A post of a bolted machine frame stands between two upright steel cheeks, and this part carries the cheeks on top of a 90 mm wide beam. With the post's axis as datum and x along the beam, the beam has M10 threads at (±91, ±22), (±157, ±22) and (±124, 0). The cheeks are 8 mm thick and 76 mm wide, with inner faces 46 mm each side of the axis; they face along the beam at one post, and are turned 30° from it, one way or the other, at the two others. The post can bring a tilting moment of 600 N m across the beam. One part must suit all three posts, 120 a year.

The turned cheeks set the outline. At 30° their outer corners reach 60 mm from the beam's centre line, well past its 45 mm half width. So the plate is 136 mm wide in the middle, which leaves 8 mm for the weld there, and tapers to 80 mm at its ends, where only bolts are needed. It is symmetrical, so the same plate serves both directions of turn.

It is laser-cut from 10 mm S235, which welds readily to the cheeks. Two groups of five 11 mm holes lie outside the cheeks, whose corners come to x = 66 mm; the nearest bolts stand at 91 mm, with room for a spanner.

Across the beam, 600 N m on rows 44 mm apart is 13.6 kN, or 3.4 kN on each of the four bolts in the pulled row. An M10 tightened to 25 N m holds about 14 kN.

CAD program (CadQuery, mm):

```python
"""Foot plate."""

import cadquery as cq

CLEAR = {2: 2.4, 2.5: 2.9, 3: 3.4, 4: 4.5, 5: 5.5, 6: 6.6, 8: 9, 10: 11, 12: 13.5, 20: 22}


def pairs(points):
    """Each point and its mirror image across the x axis."""
    return [(x, side * y) for x, y in points for side in ((1, -1) if y else (1,))]


def corners(x, y):
    return pairs([(x, y), (-x, y)])


PLATE_T = 10
BOLT, GAUGE = 10, 22  # frame bolts, and their distance from a tube's centre line
FIVE = corners(33, GAUGE) + [(0, 0)]
FOOT_AT = 124
FOOT_LENGTH, FOOT_WIDTH, FOOT_WAIST, FOOT_END = 350, 136, 120, 80
FOOT_FIVE = [(FOOT_AT + x, y) for x, y in FIVE]
FOOT_HOLES = FOOT_FIVE + [(-x, y) for x, y in FOOT_FIVE]

right = [(FOOT_WAIST / 2, -FOOT_WIDTH / 2), (FOOT_LENGTH / 2, -FOOT_END / 2), (FOOT_LENGTH / 2, FOOT_END / 2), (FOOT_WAIST / 2, FOOT_WIDTH / 2)]

result = (
    cq.Workplane("XY")
    .polyline(right + [(-x, -y) for x, y in right])
    .close()
    .extrude(PLATE_T)
    .edges("|Z")
    .fillet(12)
    .faces(">Z")
    .workplane(origin=(0, 0, PLATE_T))
    .pushPoints(FOOT_HOLES)
    .hole(CLEAR[BOLT])
)
```
